Position: the back wall of a greenhouse robot's body, 50 a year. Heights are from the floor, y from the centre line.

The body's side walls have their inner faces at y = ±268.5. The deck's underside is at 406, the frame's lower edge at 75. A 30 mm square rail crosses behind the panel at 315 to 345 and is welded to it. Water drips off the deck's rear lip onto that rail and must not get forward into the bay.

The rear tyres' inner flanks stand at y = ±215; in the panel's plane they reach up to 224. The lowest cross tube has M6 threads at y = ±100, height 90, which may be 0.7 mm off.

The panel carries a battery isolator (body 50 mm, flange 68 mm square, M5 holes on a 54 mm square), a 22 mm charging socket with a 30 mm head, and two M18 ultrasonic heads, which look back at 235, 90 mm to each side. Hands work here daily.

It is a cover that holds switches, so 1.5 mm DC01 is enough. It is laser cut flat, welded to the side walls and rail, and powder coated.

The outline follows the tyres. Below a height of 256 the panel is only 408 mm wide, which leaves 11 mm to each tyre's flank; above that it widens to the side walls, 32 mm over the tread. It rises to the deck at 406, 61 mm above the rail's top, and so forms the inner wall of a gutter on the rail.

The isolator sits in the middle at 235, in a 52 mm hole. Its flange ends at 269, well under the rail. The charging socket goes beside it at y = -64, height 285, where its head clears both flange and rail. The ultrasonic heads have 18.3 mm holes.

The two frame holes are 7.5 mm for M6, to take up the welding error. The outline's edges are broken 0.3 mm, as hands reach them.

The part in CadQuery (millimetres):

```python
"""Rear panel. Rises to the deck, and is the inner wall of the gutter on the rear rail.
Drawn flat: x is the brief's y, y is the height from the floor, and z runs forward from the panel's rear face."""

import math
import cadquery as cq

TYRE_D = 260
AXLE_Z = TYRE_D / 2
REAR_X = -325
TUBE = 30
FRAME_IN, FRAME_REAR, FRAME_LOW, FRAME_TOP = 189, -415, 75, 406
RAIL_Y = FRAME_IN + TUBE / 2
LOW_Z = FRAME_LOW + TUBE / 2
END_SCREW_Y = 100
WELD_HOLE = 7.5  # for M6 screws that go into the welded frame, whose seats may stray 0.7
CLEAR = {3: 3.4, 4: 4.5, 5: 5.5, 6: 6.6, 8: 9}  # clearance holes
SKIN = 1.5
EDGE_BREAK = 0.3  # of the cut edges that a hand meets; sheets too large for the tumbler are brushed before they are bent
TUB_Y = 270
REAR_ARCH_R = 155
SONAR_D = 18
SONAR_Z = 235
REAR_SONAR_Y = 90
PANEL_HOLE = 22.3
CHARGER_AT = (-64, 285)
ISOLATOR_Z = 235
ISOLATOR_HOLE = 52
ISOLATOR_PITCH = 54
SIDES = (1, -1)  # left, right


def corners(w, h, at=(0, 0)):
    return [(at[0] + i * w / 2, at[1] + j * h / 2) for i in (-1, 1) for j in (-1, 1)]


ISOLATOR_SCREWS = corners(ISOLATOR_PITCH, ISOLATOR_PITCH, (0, ISOLATOR_Z))

step = AXLE_Z + math.sqrt(REAR_ARCH_R ** 2 - (FRAME_REAR - REAR_X) ** 2)
half = [(RAIL_Y, FRAME_LOW), (RAIL_Y, step), (TUB_Y - SKIN, step), (TUB_Y - SKIN, FRAME_TOP)]
panel = (
    cq.Workplane("XY")
    .polyline(half + [(-y, z) for y, z in half[::-1]])
    .close()
    .extrude(SKIN)
    .edges("|Z")
    .filter(lambda e: abs(e.Center().x) < RAIL_Y + 1)
    .fillet(8)
    .faces("|Z")
    .edges()
    .chamfer(EDGE_BREAK)
)

for d, places in ((WELD_HOLE, [(s * END_SCREW_Y, LOW_Z) for s in SIDES]), (PANEL_HOLE, [CHARGER_AT]),
                  (ISOLATOR_HOLE, [(0, ISOLATOR_Z)]), (CLEAR[5], ISOLATOR_SCREWS),
                  (SONAR_D + 0.3, [(s * REAR_SONAR_Y, SONAR_Z) for s in SIDES])):
    panel = panel.cut(cq.Workplane("XY").pushPoints(places).circle(d / 2).extrude(SKIN))

result = panel
```
